Each end of our acrylic hull tube needs a ring that a removable cap can seal on. The tube is 184.15 outside with a 6.35 wall. The caps are 228.6 across, with a 3 mm high pilot of 171.05 and M6 clearance holes on a 210 circle.

One cap is a window, held by six nylon M6 screws that reach 12.3 mm past it and are turned by hand. The other carries the electronics and is held by six metal M6 bolts with nuts behind. I want one design for both ends. The electronics are 168.5 mm across and must pass through. Stock O-rings are 183.74 x 3.53.

Outside pressure is 0.05 MPa at depth, which pushes each cap on with 1.4 kN. From inside, a valve limits it to 0.01 MPa. Two are needed for the year's vehicle.

One ring can serve both caps if its twelve holes alternate: six tapped M6, 15 deep, and six drilled through at 6.6.

I turn it from cast acrylic, 228.6 across and 25.4 thick, so that it can be cemented to the tube. A socket 14 deep takes the tube's end with 0.1 of cement all round. The shoulder behind it keeps the tube's own bore of 171.45, so the electronics pass. The cap's 1.4 kN goes straight into the tube's end, at 0.4 MPa.

The O-ring's groove is milled in the face. Water pushes the ring inward, so the inner wall is the one it must fit: 185.5, which stretches it 1 %. A depth of 2.7 squeezes the cord by 23 %, and a width of 4.7 gives it room to spread. About 4 mm of acrylic remains between groove and screw holes.

The part in CadQuery (millimetres):

```python
"""Hull flange."""

import math
import cadquery as cq

BAR = 25.4
TUBE_D = 184.15
TUBE_WALL = 6.35
TUBE_BORE = TUBE_D - 2 * TUBE_WALL
FLANGE_D, FLANGE_T, SOCKET, CEMENT = 9 * BAR, 25.4, 14, 0.1  # the socket is bored to suit the tube as delivered
CAP_EDGE = 1
CAP_PCD, CAP_HOLES, CAP_HOLE, CAP_THREAD = 210, 12, 6.6, 15
GROOVE_D = 185.5
GROOVE_WIDE = 4.7
GROOVE_DEEP = 2.7


def polar(radius, angle):
    return radius * math.cos(math.radians(angle)), radius * math.sin(math.radians(angle))


FLANGE_OUTSIDE = [(FLANGE_D / 2 - CAP_EDGE, 0), (FLANGE_D / 2, -CAP_EDGE), (FLANGE_D / 2, CAP_EDGE - FLANGE_T), (FLANGE_D / 2 - CAP_EDGE, -FLANGE_T)]
FLANGE_INSIDE = [(TUBE_D / 2 + CEMENT + 0.5, -FLANGE_T), (TUBE_D / 2 + CEMENT, 0.5 - FLANGE_T), (TUBE_D / 2 + CEMENT, SOCKET - FLANGE_T), (TUBE_BORE / 2, SOCKET - FLANGE_T), (TUBE_BORE / 2, -CAP_EDGE), (TUBE_BORE / 2 + CAP_EDGE, 0)]
CAP_BOLTS = [polar(CAP_PCD / 2, 90 + k * 360 / CAP_HOLES) for k in range(CAP_HOLES)]
THUMB_SPOTS, BOLT_SPOTS = CAP_BOLTS[::2], CAP_BOLTS[1::2]  # tapped for the window's nylon screws; drilled through for the faceplate's bolts and nuts

flange = (
    cq.Workplane("XZ")
    .polyline(FLANGE_OUTSIDE + FLANGE_INSIDE)
    .close()
    .revolve(360, (0, 0, 0), (0, 1, 0))
    .copyWorkplane(cq.Workplane("XY"))
    .circle(GROOVE_D / 2 + GROOVE_WIDE)
    .circle(GROOVE_D / 2)
    .cutBlind(-GROOVE_DEEP)
    .pushPoints(THUMB_SPOTS)
    .hole(6, CAP_THREAD)
    .pushPoints(THUMB_SPOTS)
    .hole(5, CAP_THREAD + 3)
    .pushPoints(BOLT_SPOTS)
    .hole(CAP_HOLE)
)

result = flange
```
